Between the fire of a gas barbecue and its front wall, which carries the controls, a screen must hold back radiant heat and let cooling air rise in front of it. Two burner tubes, 15.9 mm thick and 166 mm apart, pass through it; they are pushed in from the front, flattened tails first, and the tails are 24.6 mm wide. The burner axes lie 59 mm above the firebox floor and 47 mm below a ledge that runs back to 20 mm before the first flame port. The front wall is 68 mm before that port at axis height, and 8 mm air slots in the floor are centred 43 mm before it. The screen also carries the two spark electrodes: 5 mm ceramics, each 17.9 mm from its burner's axis at 50 degrees above level to the right, with an M4 screw 12 mm further out that holds in a weld nut on the screen's front face, and mounting faces 31 mm before the first port. There is 366 mm of free width, the burners reach 450 °C, and 20,000 are made a year.

The electrodes settle where the sheet stands: its rear face is 31 mm before the first port. That leaves the floor's air slots in front of it, in a gap of about 25 mm at the top and 50 mm at the floor.

It carries almost no load, so 0.61 mm DC01 is enough, pierced, blanked, bent once and coated against heat. The foot turns back 13 mm, toward the fire, which gives room for spot welds and keeps the slots open. The top edge ends 0.8 mm under the ledge, so the shield can be lowered in behind the ledge and slid forward beneath it. At 330 mm wide it passes between the side ledges.

Each burner hole is a diamond, about 27 x 21 mm over its rounded corners. Its width passes the flat tail, and its four sides lie about 0.8 mm from the round tube and keep it in line. The electrodes get 6 mm holes, with 4.5 mm holes for their screws.

The part in FreeCAD (millimetres):

```python
"""Heat shield.

x = 0 is the firebox's middle, and z = 0 its underside, 0.91 mm below the top of its floor.
y runs back toward the fire, with the first flame port at y = -120.
"""

import FreeCAD as App
import Part
from FreeCAD import Vector
from math import cos, radians, sin


def polar(length, angle, start=(0, 0)):
    return (start[0] + length * cos(radians(angle)), start[1] + length * sin(radians(angle)))


SIDES = (-1, 1)
SKIN_T = 0.76
TROUGH_T = 0.91
CUP_T = 0.61
LAP = 13  # spot-weld flanges
M4_CLEAR = 4.5
BOX_H = 108
SHIELD_Y, SHIELD_HALF = -151, 165  # the heat shield between fire and controls
LID_Z = BOX_H + SKIN_T
PANEL_R = 80
PANEL_Y = -196
PANEL_Z = LID_Z - PANEL_R
KNOB_X = 83
KNOB_TILT = 49
OUTLET_DEEP = 38
VALVE_YZ = polar(PANEL_R - SKIN_T, 180 - KNOB_TILT, (PANEL_Y, PANEL_Z))
BURNER_Z = polar(OUTLET_DEEP, -KNOB_TILT, VALVE_YZ)[1]
BURNER_D = 15.875
PORT_SPREAD = 40
SPARK_GAP = 4
SPARK_BEND = 6
SPARK_SCREW = 12


def electrode_place(side, along=0):
    """On the back of the heat shield, so that the wire ends SPARK_GAP above the first port."""
    reach = BURNER_D / 2 + SPARK_GAP + SPARK_BEND
    return polar(reach + along, 90 - PORT_SPREAD, (side * KNOB_X, BURNER_Z))


def prism(points, direction):
    return Part.Face(Part.makePolygon(points + points[:1])).extrude(direction)


def nearest_edge(shape, point):
    return min(shape.Edges, key=lambda e: e.CenterOfMass.distanceToPoint(point))


def burner_hole(side):  # passes the flat tail, and keeps the round tube in line with its valve
    corners = [(14.5, 0), (0, 11), (-14.5, 0), (0, -11)]
    hole = prism(
        [Vector(side * KNOB_X + x, SHIELD_Y, BURNER_Z + z) for x, z in corners],
        Vector(0, -CUP_T, 0),
    )
    along_y = [e for e in hole.Edges if abs(e.tangentAt(e.FirstParameter).y) > 0.99]
    return hole.makeFillet(1.2, along_y)


def round_hole(place, radius):
    x, z = place
    return Part.makeCylinder(radius, CUP_T, Vector(x, SHIELD_Y, z), Vector(0, -1, 0))


top = BOX_H - TROUGH_T - 0.8
profile = [
    (SHIELD_Y - CUP_T, top),
    (SHIELD_Y - CUP_T, TROUGH_T),
    (SHIELD_Y + LAP, TROUGH_T),
    (SHIELD_Y + LAP, TROUGH_T + CUP_T),
    (SHIELD_Y, TROUGH_T + CUP_T),
    (SHIELD_Y, top),
]
shield = prism([Vector(-SHIELD_HALF, y, z) for y, z in profile], Vector(2 * SHIELD_HALF, 0, 0))
# the bend
shield = shield.makeFillet(2 * CUP_T, [nearest_edge(shield, Vector(0, SHIELD_Y - CUP_T, TROUGH_T))])
shield = shield.makeFillet(CUP_T, [nearest_edge(shield, Vector(0, SHIELD_Y, TROUGH_T + CUP_T))])

for s in SIDES:
    shield = shield.cut(burner_hole(s))

electrode_holes = [round_hole(electrode_place(s), 3) for s in SIDES]
screw_holes = [round_hole(electrode_place(s, SPARK_SCREW), M4_CLEAR / 2) for s in SIDES]
for hole in electrode_holes + screw_holes:
    shield = shield.cut(hole)

result = shield
Part.show(result)
```
